This is the fixed plate of a horizontal slide that carries a router's tool carousel. Datum: centre of its front face.

- Behind: a vertical machine face with four M8 screws at ±70, ±30 mm. They need at least 12 mm of adjustment each way along the travel, then two 6 mm dowels at (-31, -28) and (31, 28).
- In front: two size 25 rails, 330 mm long and 23 mm wide, at ±51 mm, with M6 screws every 60 mm from -143 mm. The lower one must come out straight without measuring.
- Guide blocks run 5.5 mm above the face, with inner edges 27 mm from the centreline. The air cylinder's mounting plate travels with them between the rails, 1 mm above the face and up to 38 mm from the centreline; it passes over both dowels and the right-hand screws.
- A rod anchor stands at -123 mm, held by two M8 screws from behind at ±13 mm.

The rails load it with up to 600 N each, one pulling and one pushing; the anchor takes 805 N along the travel. Keep it below 3 kg. We need 300 a year.

The rails set the outline: 330 x 130 mm. I mill it from 25 mm 6061 plate, as it is 20 mm thick and 22 mm over the ledge. It weighs a little over 2 kg; steel would be about three times that and over the limit.

The blocks pass over the mounting screws with only 5.5 mm to spare, and the cylinder's plate with 1 mm, so the M8 heads must disappear and the dowels must not stand proud. Head and washer are 9.6 mm high and the slots are sunk 10 mm. The slots give 15.5 mm each way. Their sunk part is 16.5 mm wide, which takes a 16 mm washer and stops 1.25 mm short of the rails.

A ledge 2 mm high runs along the lower edge. The lower rail lies against it and is straight without measuring. The rail threads are 14 mm deep, over twice the M6 diameter, because aluminium threads need the length.

The two anchor screws are counterbored from behind, so that the back lies flat on the machine. The plate is anodised.

The model, in CadQuery:

```python
"""Base plate."""

import cadquery as cq

PITCH = {3: 0.5, 4: 0.7, 5: 0.8, 6: 1, 8: 1.25, 10: 1.25}
CLEAR = {3: 3.4, 4: 4.5, 5: 5.5, 6: 6.6, 8: 9}
COUNTERBORE = {6: (11, 6.5), 8: (14, 8.5)}
EDGE = 0.8
PLATE_T, PLATE_W = 20, 130
RAIL_SPAN = 102
RAIL_L = 330
RAIL_W = 23
RAIL_PITCH = 60
RAIL_FIRST = -143
RAIL_XS = range(RAIL_FIRST, RAIL_L // 2, RAIL_PITCH)
RAIL_SIDES = (-RAIL_SPAN / 2, RAIL_SPAN / 2)
BASE_X = 168
LEDGE_H = 2
SLOT_TRAVEL, SLOT_SINK_W, SLOT_SINK = 31, 16.5, 10
SLOTS = [(x, y) for x in (-70, 70) for y in (-30, 30)]
DOWEL_D, DOWELS = 6, [(-31, -28), (31, 28)]
ANCHOR_X = 45
ANCHOR_SCREWS = (-13, 13)
RAIL_HOLES = [(x, y) for y in RAIL_SIDES for x in RAIL_XS]
ANCHOR_HOLES = [(ANCHOR_X - BASE_X, y) for y in ANCHOR_SCREWS]
RAIL_THREAD = 14


def tap_drill(size, depth):
    """Diameter and depth of the drilled hole under a blind thread."""
    return round(size - PITCH[size], 1), depth + 2 * PITCH[size]


def tapped_holes(body, points, size, depth):
    core, deep = tap_drill(size, depth)
    return body.pushPoints(points).hole(size, depth).pushPoints(points).hole(core, deep)


def sunk_holes(body, points, size):
    return body.pushPoints(points).cboreHole(CLEAR[size], *COUNTERBORE[size])


base = (
    cq.Workplane("XY")
    .rect(RAIL_L, PLATE_W)
    .extrude(-PLATE_T)
    .faces("<Z")
    .edges()
    .chamfer(EDGE)
)
ledge = cq.Workplane("XY", origin=(-RAIL_L / 2, -PLATE_W / 2, 0)).box(
    RAIL_L, (PLATE_W - RAIL_SPAN - RAIL_W) / 2, LEDGE_H, centered=False
)
base = base.union(ledge)
base = tapped_holes(base, RAIL_HOLES, 6, RAIL_THREAD)  # rail bed 25
for width, depth in ((SLOT_SINK_W, SLOT_SINK), (CLEAR[8], PLATE_T)):
    base = base.pushPoints(SLOTS).slot2D(SLOT_TRAVEL + width, width).cutBlind(-depth)
base = base.pushPoints(DOWELS).hole(DOWEL_D)

underside = cq.Plane(origin=(0, 0, -PLATE_T), xDir=(1, 0, 0), normal=(0, 0, -1))
base = sunk_holes(base.copyWorkplane(cq.Workplane(underside)), ANCHOR_HOLES, 8)

result = base
```
